When a 110 kg training cart is wheeled between classrooms, the front corners of its worktop hit door frames, at 0.5 m/s with about 14 J, and they are at students' hip height; this part covers one corner. Taking the corner's upper point as the datum, the worktop is 4 mm thick and flush with a 30 mm deep rail beneath it, both edges are straight and square to each other, and along the front edge a bracket begins 57 mm away. Foam tape holds the guard to the worktop and the rail. The cart is 762 mm wide there and must pass a 900 mm doorway; 120 are needed a year.

At 120 a year a mould isn't worth its cost, so the guard is printed in ASA with half-filled walls. It prints standing on its top face: the skirt then rises straight up and needs no supports.

The material is 10 mm thick above the worktop and outside both edges, which makes the cart 782 mm wide over two guards. Each leg runs 45 mm along its edge and stops 12 mm short of the bracket. The top reaches 14 mm inward, and the skirt drops 16 mm, over the laminate and 12 mm of the rail, so a knock goes into the frame as well. The tape isn't drawn: at 1 mm thick it sets each guard out by that much, and the cart is then 784 mm wide. The outer corner has a 6 mm radius and the top edge a 1.5 mm chamfer. How it takes 14 J is to be tested.

The part in build123d (millimetres):

```python
"""Corner guard."""

import math
from functools import cache
from build123d import *

GUARD, GUARD_LEG, GUARD_LIP, GUARD_DROP = 10, 55, 24, 16
CUT = Mode.SUBTRACT


def outline(corners):
    """A closed outline through (x, y), or (x, y, radius) where the corner is round."""
    with BuildSketch() as sketch:
        with BuildLine():
            ends = []
            for before, here, after in zip([corners[-1], *corners], corners, [*corners[1:], corners[0]]):
                p, r = Vector(here[:2]), here[2] if len(here) > 2 else 0
                a, b = (Vector(before[:2]) - p).normalized(), (Vector(after[:2]) - p).normalized()
                half = math.radians(a.get_angle(b)) / 2
                back = r / math.tan(half)
                ends.append((p + a * back, p + b * back))
                if r:
                    ThreePointArc(p + a * back, p + (a + b).normalized() * (r / math.sin(half) - r), p + b * back)
            for (_, start), (end, _) in zip(ends, [*ends[1:], ends[0]]):
                if (end - start).length > 1e-6:
                    Line(start, end)
        make_face()
    face = sketch.sketch.face()
    return face if face.normal_at().Z > 0 else -face


def prism(face, z0, z1, mode=Mode.ADD, on=Plane.XY, taper=0):
    return extrude(on.offset(z0) * face, abs(z1 - z0), dir=on.z_dir * math.copysign(1, z1 - z0), taper=taper, mode=mode)


def block(x0, x1, y0, y1, z0, z1, mode=Mode.ADD):
    with Locations(((x0 + x1) / 2, (y0 + y1) / 2, (z0 + z1) / 2)):
        Box(abs(x1 - x0), abs(y1 - y0), abs(z1 - z0), mode=mode)


def rim(part, end):
    """The outer edges of a part's lowest (0) or highest (-1) flat face."""
    return part.faces().filter_by(Plane.XY).sort_by(Axis.Z)[end].outer_wire().edges()


@cache
def make_corner_guard():
    """Lies over the worktop's corner, which is its origin."""
    leg, lip = GUARD_LEG - GUARD, GUARD_LIP - GUARD
    with BuildPart() as guard:
        prism(outline([(-GUARD, -GUARD, 6), (leg, -GUARD, 3), (leg, lip, 3), (lip, lip, 4), (lip, leg, 3), (-GUARD, leg, 3)]), -GUARD_DROP, GUARD)
        chamfer(rim(guard, -1), 1.5)
        block(0, GUARD_LEG, 0, GUARD_LEG, -GUARD_DROP, 0, CUT)
    return guard.part


result = make_corner_guard()
```
